Design the front half of a toy robot's left forearm; the halves meet on the plane through the arm's middle. All heights are below the elbow's axis. From the elbow hangs a stem 13 mm wide and 8.6 thick, down to 24, with a flange 17.6 wide at 9 to 11 and a tenon 8 x 4 down to 27. The hand turns 90 degrees each way about a point 76.3 down and 1.3 outward, tipped 6 degrees inward. Its shank is 10.4 mm thick, with a rubber ring 11.3 across 2.1 above that point, a 14 mm flange from 4.5 to 6.6 above it, and a lug 4 wide reaching 9.6 outward at rest; the hand's 24 mm disc starts 0.3 below the point. The rear half offers screw tubes at 33.5 and 59, their seats 11 mm ahead of the joint. Seen from the front, the upper arm leans 10 degrees inward from the elbow up. It ends about level with the elbow's axis, 2 mm lower at its inner edge, 32.6 mm wide and 36.2 from front to back, with bearings 12.2 across round the axis. The elbow bends 60 degrees, and a child may push the fingertips, 111 down, with 20 N. We need 60,000 a year.

Closing the two halves should capture both elbow and hand, so this half is mostly seats behind a shell. It is injection moulded in ABS with walls of 1.6 to 1.8 mm and drawn straight forward. The raised cuffs at both ends are 3.1 mm thick and the wrist's seat about 4, so these set the cooling time and may sink at the front.

The stem is held at two heights: in the mouth at the top, and by its tenon in a 1.4 mm bulkhead about 17 mm lower. A push of 20 N at the fingertips therefore loads the bulkhead with 20 x 103/17 = 120 N. The flange under the top wall stops the forearm from being pulled off.

At the wrist a 10.7 mm bore squeezes the rubber ring by 0.3 mm a side, which holds the pose. A rib beside the flange's pocket meets the lug at one end of the turn.

Two 5.4 mm bosses take 2.6 mm screws from behind, so the front stays clean. Round the stem's mouth the outer skin is cut down to 20 mm below the elbow to let it bend, and rises on the outer side as a guard.

The part in build123d (millimetres):

```python
"""Left forearm front, about the elbow's axis: x outward, y up, z to the front. Heights below the elbow are negative y."""

import math
from bisect import bisect
from functools import cache
from itertools import accumulate
from typing import NamedTuple
from build123d import *

FRONT = 1
WALL = 1.8
DRAFT, PIN_DRAFT = 3, 0.7  # degrees: shells; bosses and ribs
FAR = 50  # beyond the crown of every shell
BOSS, TUBE, SEAT = 5.4, 8.6, 1.6  # a screw's boss, the tube round its well, the floor under its head


class Screw(NamedTuple):
    """A pan-head tapping screw, its holes and the well for its head. It engages two diameters or more."""
    d: float
    long: float
    pilot: float
    clear: float
    well: float


LONG = Screw(2.6, 8, 2.05, 2.9, 5.3)


class Form(NamedTuple):
    """A sculpted half body. A row is (place along it, near edge, far edge, depth from the parting)."""
    rows: tuple
    cut: tuple = (0.55, 0.55)  # share of half the width and of the depth that a corner facet takes; four if the corners differ
    soft: float = 0.3  # share of each facet that is rounded off
    smooth: bool = True  # False leaves a crease at each row
    along: str = "y"
    crown: float = 0.03
    slant: float = 0  # the far edge is shallower by this share
    splay: float = 0  # degrees by which the parting leans inward
    flat: float = 0.33  # share of the crown that is level


class Moulding(NamedTuple):
    """A moulded piece by the steel that forms it."""
    skin: Part  # the cavity's side
    room: Part = None  # what the core takes out of it
    sunk: tuple = ()  # wells that pins of the cavity take out
    drawn: tuple = ()  # (what a slide takes out, the way it draws)


def centred(*rows):
    return tuple((at, -half, half, deep) for at, half, deep in rows)


FORE_TILT = 8
WRIST_TILT = 2
FORE_L = 76.3
WRIST_OUT = 1.3
ELBOW_STEM = (13, 8.6, 24)
WRIST_SEAT = 10.7
WRIST_FLANGE_R = 7
WRIST_LUG = 2
FOREARM = Form(((-81, -12.6, 14.2, 14.2), (-67, -18.5, 21.3, 20.8), (-59, -20.3, 23, 22.3), (-46, -21.3, 23, 22.8), (-32, -20.3, 21.5, 21.5), (-20, -18.3, 19.4, 18.4), (-11, -17.4, 20.8, 10.5), (-3, -16.4, 20.6, 5)), (0.55, 0.55), 0.27)
FORE_NOTCH = [(-28, -11.5), (-16.5, -11.5), (-13.4, -19.5), (5, -20), (13.4, -12), (16.8, -6.5), (17.4, -2.4), (30, -2.4)]
UPPER_CUFF, CUFF_PROUD = [(-28, -26), (8, -28), (14, -19), (30, -15.5), (30, 2), (-28, 2)], 1.5
WRIST_CUFF = [(-28, -65), (14, -67), (21, -60), (30, -59), (30, -86), (-28, -86)]
FORE_CORE = Form(centred((-30, 12.5, 13.4), (-14, 12, 8), (-6.8, 11.6, 6.9)), (0.4, 0.45), 0.3, False)
FORE_SCREWS = [(0, -33.5, 11, 8), (0, -59, 11, 9)]


def tan(degrees):
    return math.tan(math.radians(degrees))


def rect(x0, x1, y0, y1):
    return [(x0, y0), (x1, y0), (x1, y1), (x0, y1)]


def grown(points, by):
    """An outline moved outward."""
    after = [*points[1:], points[0]]
    turn = math.copysign(1, sum(a[0] * b[1] - a[1] * b[0] for a, b in zip(points, after)))
    outs = [Vector(b[1] - a[1], a[0] - b[0]).normalized() * turn for a, b in zip(points, after)]
    return [tuple(Vector(p) + (m + n) * (by / (1 + m.dot(n))))[:2] for p, m, n in zip(points, [outs[-1], *outs], outs)]


def faceted(rings):
    sides = ([low[k - 1], low[k], high[k], high[k - 1]] for low, high in zip(rings, rings[1:]) for k in range(len(low)))
    return Solid(Shell([Face(Wire.make_polygon(f)) for f in (rings[0], rings[-1], *sides)])).fix()


def block(points, z0, z1, draft=PIN_DRAFT):
    """An outline at z0 extruded to z1, narrowing by the draft."""
    return faceted([[Vector(*p, z0) for p in points], [Vector(*p, z1) for p in grown(points, -abs(z1 - z0) * tan(draft))]])


def post(at, d, z0, z1, draft=PIN_DRAFT):
    """A round post, d across at z0, narrowing toward z1 by the draft."""
    foot, high = Plane((*at[:2], z0), (1, 0, 0), (0, 0, z1 - z0)), abs(z1 - z0)
    return Solid.make_cone(d / 2, d / 2 - high * tan(draft), high, foot) if draft else Solid.make_cylinder(d / 2, high, foot)


def turned(profile, axis="z", at=(0, 0, 0)):
    """A profile of (radius, place along the axis) revolved; it closes on the axis unless it is a ring."""
    way, out = {"x": (Vector(1, 0, 0), Vector(0, 1, 0)), "y": (Vector(0, 1, 0), Vector(1, 0, 0)), "z": (Vector(0, 0, 1), Vector(1, 0, 0))}[axis]
    return Solid.revolve(Face(Wire.make_polygon([Vector(at) + out * r + way * h for r, h in profile])), 360, Axis(at, way))


def softened(points, soft):
    """A curve along a row of corners, each rounded off."""
    poles = [points[0]]
    for before, corner, after in zip(points, points[1:], points[2:]):
        poles += [corner + (before - corner) * soft, corner, corner + (after - corner) * soft]
    spans = len(poles) - 2
    return Edge.make_bspline([*poles, points[-1]], [0] * 3 + list(range(spans + 1)) + [spans] * 3, 3)


def flowing(rows, steps=12):
    """Close rows on a curve that passes through the given ones and never overshoots them."""
    spans = [math.hypot(b[0] - a[0], max(abs(v - u) for u, v in zip(a[1:], b[1:]))) for a, b in zip(rows, rows[1:])]
    rates = [[(v - u) / s for u, v in zip(a, b)] for a, b, s in zip(rows, rows[1:], spans)]
    slopes = [rates[0], *([2 * p * q / (p + q) if p * q > 0 else 0 for p, q in zip(a, b)] for a, b in zip(rates, rates[1:])), rates[-1]]
    return [[(1 + 2 * t) * (1 - t) ** 2 * a + t * (1 - t) ** 2 * s * p + t * t * (3 - 2 * t) * b + t * t * (t - 1) * s * q
             for a, b, p, q in zip(rows[k], rows[k + 1], slopes[k], slopes[k + 1])]
            for k, s in enumerate(spans) for t in (i / steps for i in range(steps))] + [list(rows[-1])]


def between(rows, marks, mark):
    k = min(max(bisect(marks, mark) - 1, 0), len(rows) - 2)
    t = min(max((mark - marks[k]) / (marks[k + 1] - marks[k]), 0), 1)
    return [u + (v - u) * t for u, v in zip(rows[k], rows[k + 1])]


def laid(form, wall):
    """The rows of the surface that lies a wall's thickness inside a form (outside, if negative)."""
    rows = flowing(form.rows) if form.smooth else form.rows
    marks = [r[0] for r in rows]
    first, last = marks[0] + wall, marks[-1] - wall
    places = [first + (last - first) * k / 120 for k in range(121)] if form.smooth else [first, *(m for m in marks[1:-1] if first + 0.3 < m < last - 0.3), last]
    most, least = (max, min) if wall > 0 else (min, max)
    out = []
    for at in places:
        near = [(between(rows, marks, at + wall * math.sin(k * math.pi / 16)), wall * math.cos(k * math.pi / 16)) for k in range(-7, 8)]
        out.append([at, most(r[1] + w for r, w in near), least(r[2] - w for r, w in near), least(r[3] - w for r, w in near)])
    if not form.smooth:
        return out
    run = [0, *accumulate(math.dist(a, b) for a, b in zip(out, out[1:]))]
    count = min(max(round(run[-1] / 5), 8), 16)
    return [between(out, run, run[-1] * k / count) for k in range(count + 1)]


@cache
def body(form, side, wall=0):
    """A form lofted on one side of the parting and drafted all round; with a wall, the room in it. A skirt reaches past the parting."""
    rows, lean = laid(form, wall), tan(DRAFT)
    skirt = 1 + (0.137 * sum(form.rows[0]) + 0.31 * wall) % 1  # no two skirts end in one plane
    first, last = rows[0][0], rows[-1][0]
    a_wide, a_deep, b_wide, b_deep = (form.cut * 2)[:4]
    sections = []
    for at, a, b, deep in rows:
        near, far = deep * (1 - form.crown), deep * (1 - form.crown - form.slant)
        start, end = a + (b - a) / 2 * a_wide, b - (b - a) / 2 * b_wide
        crown = [(start + (end - start) * t, deep * (1 - form.slant * t)) for t in ((1 - form.flat) / 2, (1 + form.flat) / 2)]
        corners = [(a - skirt * lean, -skirt), (a + lean * near * (1 - a_deep), near * (1 - a_deep)), (start, near), *crown,
                   (end, far), (b - lean * far * (1 - b_deep), far * (1 - b_deep)), (b + skirt * lean, -skirt)]
        tip = lean * (first + last - 2 * at) / (last - first)
        placed = [((u, at + v * tip) if form.along == "y" else (at + v * tip, u), v) for u, v in corners]
        points = [Vector(x, y, side * v - y * tan(form.splay)) for (x, y), v in placed]
        sections.append(Wire([softened(points, form.soft), Edge.make_line(points[-1], points[0])]))
    return Solid.make_loft(sections, ruled=not form.smooth)


def column(points, side, draft=2, start=-9):
    """An outline on the parting, raised past the crown."""
    return block(grown(points, -start * tan(draft)), side * start, side * FAR, draft)


def raised(form, side, points, by):
    """A panel that stands proud of a form."""
    return body(form, side, -by) & column(points, side)


def keep(side):
    return Keep.TOP if side > 0 else Keep.BOTTOM


def well(at, floor, way=-1, thick=SEAT, screw=LONG):
    """A screw's clearance hole through the floor that ends at that height, and the well for its head."""
    under, mouth, hole, head = floor + way * thick, way * FAR, screw.clear / 2, screw.well / 2
    return turned([(0, floor), (hole, floor), (hole, under), (head, under), (head + abs(mouth - under) * tan(PIN_DRAFT), mouth), (0, mouth)], "z", (*at[:2], 0))


def screwed(skin, room, screws, side, splay=0, sunk=(), drawn=(), screw=LONG):
    """A half shell with its screws, each (x, y, height at which the halves meet[, depth of the pilot]).
    The front or outer half has the bosses; the other has tubes, whose tips reach over and centre on them."""
    seams = [-s[1] * tan(splay) for s in screws]
    with BuildPart() as hollow:
        add(room)
        if side > 0:
            add([post(s, TUBE + 0.1, z - 3, s[2] + 1.3) for s, z in zip(screws, seams)])
            add([post(s, BOSS, s[2], FAR, -PIN_DRAFT) for s in screws], mode=Mode.SUBTRACT)
            add([post(s, screw.pilot, s[2] - 0.5, s[2] + (s[3:] or [7.2])[0], 0.6) for s in screws])
        else:
            add([post(s, TUBE - 0.1, z + 3, -FAR, -1.1) for s, z in zip(screws, seams)], mode=Mode.SUBTRACT)
    if side > 0:
        return Moulding(skin, hollow.part, tuple(sunk), tuple(drawn))
    with BuildPart() as outer:
        add(skin)
        add([post(s, TUBE - 0.4, z - 1.5, s[2] + 1) for s, z in zip(screws, seams)])
        add([post(s, BOSS + 0.2, s[2], s[2] + 1.5, -4) for s in screws], mode=Mode.SUBTRACT)
    return Moulding(outer.part, hollow.part, (*(well(s, s[2], screw=screw) for s in screws), *sunk), tuple(drawn))


@cache
def moulded(tool):
    with BuildPart() as piece:
        add(tool.skin)
        for hollow in ([tool.room] if tool.room else [], list(tool.sunk), [shape for shape, way in tool.drawn]):
            if hollow:
                add(hollow, mode=Mode.SUBTRACT)
    return piece.part


WRIST_IN_FOREARM = Pos(WRIST_OUT, -FORE_L) * Rot(0, 0, WRIST_TILT - FORE_TILT)


def over_forearm(side, more=0):
    return column(grown([*FORE_NOTCH, (30, 6), (-28, 6)], more), side, -2)


def under_forearm(side, more=0):
    return column(rect(-32, 32, -14, more - 0.1), side, -3.2).moved(WRIST_IN_FOREARM)


@cache
def forearm_tool(side):
    wide, thick, long = ELBOW_STEM
    with BuildPart() as skin:
        add(body(FOREARM, side))
        add([raised(FOREARM, side, cuff, CUFF_PROUD) for cuff in (UPPER_CUFF, WRIST_CUFF)])
        add([over_forearm(side), under_forearm(side)], mode=Mode.SUBTRACT)
        add(body(FORE_CORE, side))
        split(bisect_by=Plane.XY, keep=keep(side))
    with BuildPart() as room:
        add(body(FOREARM, side, WALL - 0.2))
        add([over_forearm(side, WALL), under_forearm(side, WALL)], mode=Mode.SUBTRACT)
        add(body(FORE_CORE, side, WALL))
        add(block(rect(-26, 26, -long - 1.6, -long - 0.2), -side * 3, side * FAR, -0.6), mode=Mode.SUBTRACT)  # bulkhead that takes the stem's tenon
        add([block(rect(-4.1, 4.1, -long - 3, -long + 1), -side * 4, side * 2.05, 0), block(rect(-wide / 2 - 0.1, wide / 2 + 0.1, -10, -5), -side * 4, side * (thick / 2 + 0.05))])
        add([block(points, -side * 3, side * FAR, -0.6).moved(WRIST_IN_FOREARM) for points in (rect(-9, 9, -1, 4.1), rect(-WRIST_LUG - 2.7, -WRIST_LUG - 0.15, 3, 6.4))], mode=Mode.SUBTRACT)  # wrist seat and stop
        add(turned([(0, -1), (WRIST_SEAT / 2, -1), (WRIST_SEAT / 2, 4.3), (WRIST_FLANGE_R + 0.3, 4.35), (WRIST_FLANGE_R + 0.3, 7), (0, 7.1)], "y").moved(WRIST_IN_FOREARM))
    return screwed(skin.part, room.part, FORE_SCREWS, side)


result = moulded(forearm_tool(FRONT))
```
